We need a small anchor that ties the plastic housing of a bench-top imager to its steel rear panel, one in each lower rear corner. No fixing may show on the housing's painted outside.

Take the housing's inside wall and the panel's inner face as datums. The wall is flat there but drafted, so it stands 1 degree off square to the panel. The panel is 1.5 mm thick and its edge stops 4.4 mm from the wall. An M3 x 8 screw comes through it from outside, square to the panel, 8 mm from the wall.

The housing slides on from the front with the anchor already in place, so the anchor must pass a notch 14 mm high that reaches 13.4 mm in from the wall. A 200 N shove on the casing may fall on the two anchors alone: 100 N each. Indoor use; 1,200 a year.

With no fixing allowed through the painted wall, the lug is bonded to it. A 12 x 12 mm aluminium bar, sawn about 20 mm long, gives a bond of about 240 mm². At 100 N that is 0.42 MPa of shear. The screw pulls 8 mm off the wall, which adds about 100 x 8 / 800 mm³ = 1 MPa of peel, still modest for a structural adhesive. The 12 mm section also leaves 1 mm above and below in the 14 mm notch.

The wall and the panel are 1 degree off square, so the end is sawn at a 1 degree mitre. The long face then lies flat on the wall while the end lies flat on the panel.

The M3 hole is drilled square to the mitred end, 10 mm deep. The screw loses 1.5 mm in the panel and has 6.5 mm left in the lug, over two diameters. The hole sits 2 mm off the bar's middle, away from the wall. On the middle it would be 6 mm from the wall, and its clearance hole would break out of the panel's edge.

The model, in build123d:

```python
"""Housing lug. A mitred bar, bonded inside the housing's rear corner and screwed to the rear panel.

The origin is the middle of the screw hole's mouth, on the panel's inner face. The housing's wall lies at x = 8, and z runs along it toward the panel.
"""

from build123d import *

ON_Z = (Align.CENTER, Align.CENTER, Align.MIN)
M3 = 3
DRAFT = 1
LUG = (12, 12, 20)
LUG_OFF = 2


def bores(places, d, depth, above=0):
    """Holes down the shanks of fasteners."""
    return [p * Pos(Z=-depth) * Solid.make_cylinder(d / 2, depth + above) for p in places]


with BuildPart() as part:
    with Locations((LUG_OFF, 0, -LUG[2])):
        Box(*LUG[:2], 2 * LUG[2], align=ON_Z)
    split(bisect_by=Plane(Rot(Y=-DRAFT)), keep=Keep.BOTTOM)
    add(bores([Rot(Y=-DRAFT)], M3, 10, 1), mode=Mode.SUBTRACT)

result = part.part
```
